Two flat rolls side by side store the charge of a 280 Ah lithium iron phosphate cell. This is the positive electrode of the left one.

- Capacity: at least 140 Ah. The coating gives 25 Ah per m2 of face at 0.0725 mm thick, where it looks at anode.
- Wound with it: an anode 0.124 mm thick and 185 mm high, which must overhang it at every edge, and two separators, each 0.016 mm thick and 188 mm high.
- The flat mandrel leaves a 1 mm eye with 137 mm straight sides. The roll may be 32 mm thick.
- Current: 70 A daily, 140 A at most, at no more than 2.3 A/mm2 in daily duty.
- It joins an aluminium connector whose underside is 4.8 mm above the separators. The connector spans 6 to 30 mm left of the cell's middle plane, and 15 to 76.5 mm from mid-length towards the positive end.
- The other half of the length belongs to the anode's connection.
- 2,000,000 a year, for ten years' service.

Capacity sets the length. I coat 0.015 mm aluminium foil on both sides with lithium iron phosphate, 0.16 mm in all, and wind it together with the anode and separators. Each turn of the four webs takes 0.316 mm.

The web is 182 mm high, so the anode overhangs it by 1.5 mm at top and bottom. Forty-eight turns, laid out as closed laps, come to 15.6 m: 2 x 15.6 x 0.182 x 25 = 142 Ah. Forty-seven would give 138.7 Ah, which is too little. Between 49 turns of anode, the roll is 31.65 mm thick.

Every turn has its own tab, notched from the foil's bare edge and 52 mm wide. Together they have 48 x 0.015 x 52 = 37 mm2, or 1.9 A/mm2 at 70 A. The tabs rise 0.8 mm clear of the separators before they gather towards the roll's outer face. The bundle then folds in under the connector and ends 10 mm from the middle plane. It is welded near its tip, and the rest is slack.

The part in FreeCAD (millimetres):

```python
"""Left cathode.

The origin is the roll's centre: 15.8 mm left of the cell's middle plane, at mid-length,
94 mm below the separators' top edge. Left is -X, the positive end +Y.
"""

import FreeCAD as App
import Part
from FreeCAD import Vector

HEIGHT = 204.5
FILM = 0.1
PATCH_T = 0.3
FLOOR = 1
LID_T = 3.5
FLANGE_T = 3
INS_T = 1.5
TURNS = 48
CATHODE_T, ANODE_T, SEPARATOR_T = 0.16, 0.124, 0.016  # foils with both coats; film
AL_FOIL = 0.015
CATHODE_H = 182
ROLL_H = 188
EYE, STRAIGHT = 1, 137  # what is left of the flat mandrel
TURN_T = CATHODE_T + ANODE_T + 2 * SEPARATOR_T
INNER_LAPS = [EYE / 2 + turn * TURN_T for turn in range(TURNS + 1)]
ANODE_LAPS = [r + SEPARATOR_T for r in INNER_LAPS]
OUTER_LAPS = [r + ANODE_T for r in ANODE_LAPS]
CATHODE_LAPS = [r + SEPARATOR_T for r in OUTER_LAPS[:-1]]
ROLL_T = 2 * (OUTER_LAPS[-1] + SEPARATOR_T)
SPACER_T = 0.5
LINK_T = 1.5
TAB_W, TAB_Y, TAB_TIP, TAB_RISE, TAB_R = 52, 42, 10, 0.8, 1
CAN_FOOT = 2 * FILM
LID_TOP = HEIGHT - PATCH_T - FILM
LID_UNDER = LID_TOP - LID_T
FLANGE_TOP = LID_UNDER - INS_T
POST_FOOT = FLANGE_TOP - FLANGE_T
LINK_UNDER = POST_FOOT - LINK_T
SPACER_TOP = CAN_FOOT + FLOOR + SPACER_T
ROLL_MID = SPACER_TOP + FILM + SEPARATOR_T + ROLL_H / 2


def slot(r, height):
    """A solid with round ends, centred on the origin and long in y."""
    y, z = STRAIGHT / 2, -height / 2
    outline = [
        Part.LineSegment(Vector(r, -y, z), Vector(r, y, z)),
        Part.Arc(Vector(r, y, z), Vector(0, y + r, z), Vector(-r, y, z)),
        Part.LineSegment(Vector(-r, y, z), Vector(-r, -y, z)),
        Part.Arc(Vector(-r, -y, z), Vector(0, -y - r, z), Vector(r, -y, z)),
    ]
    wire = Part.Wire([curve.toShape() for curve in outline])
    return Part.Face(wire).extrude(Vector(0, 0, height))


def lap(r, t, height):
    """One turn of a web round the flat mandrel."""
    return slot(r + t, height).cut(slot(r, height))


def electrode(laps, t, foil, height, tab_y):
    """The tabs of all turns rise clear of the separator, gather toward the roll's outer face and fold in under the connector."""
    tabs, bundle = [r + (t - foil) / 2 for r in laps], len(laps) * foil
    tip, back = TAB_TIP - ROLL_T / 2, tabs[-1] + foil
    knee, top = ROLL_H / 2 + TAB_RISE, LINK_UNDER - ROLL_MID
    section = [(tabs[0], knee), (back, knee), (back, top), (tip, top), (tip, top - bundle),
               (back - bundle, top - bundle), (back - bundle, knee + bundle), (tabs[0], knee + foil)]
    points = [Vector(x, tab_y + TAB_W / 2, z) for x, z in section]
    gathered = Part.Face(Part.makePolygon(points + points[:1])).extrude(Vector(0, -TAB_W, 0))

    inner = [e for e in gathered.Edges
             if abs(e.CenterOfMass.x - (back - bundle)) < 1e-3 and e.Length > TAB_W / 2]
    gathered = gathered.makeFillet(TAB_R, inner)
    outer = [e for e in gathered.Edges
             if abs(e.CenterOfMass.x - back) < 1e-3 and abs(e.CenterOfMass.z - top) < 1e-3]
    gathered = gathered.makeFillet(TAB_R + bundle, outer)

    risers = [Part.makeBox(foil, TAB_W, knee - height / 2, Vector(x, tab_y - TAB_W / 2, height / 2))
              for x in tabs]
    return gathered.multiFuse(risers + [lap(r, t, height) for r in laps]).removeSplitter()


def make_right_cathode():
    """LiFePO4 on both sides of aluminium foil."""
    return electrode(CATHODE_LAPS, CATHODE_T, AL_FOIL, CATHODE_H, TAB_Y)


result = make_right_cathode().mirror(Vector(0, 0, 0), Vector(1, 0, 0))
Part.show(result)
```
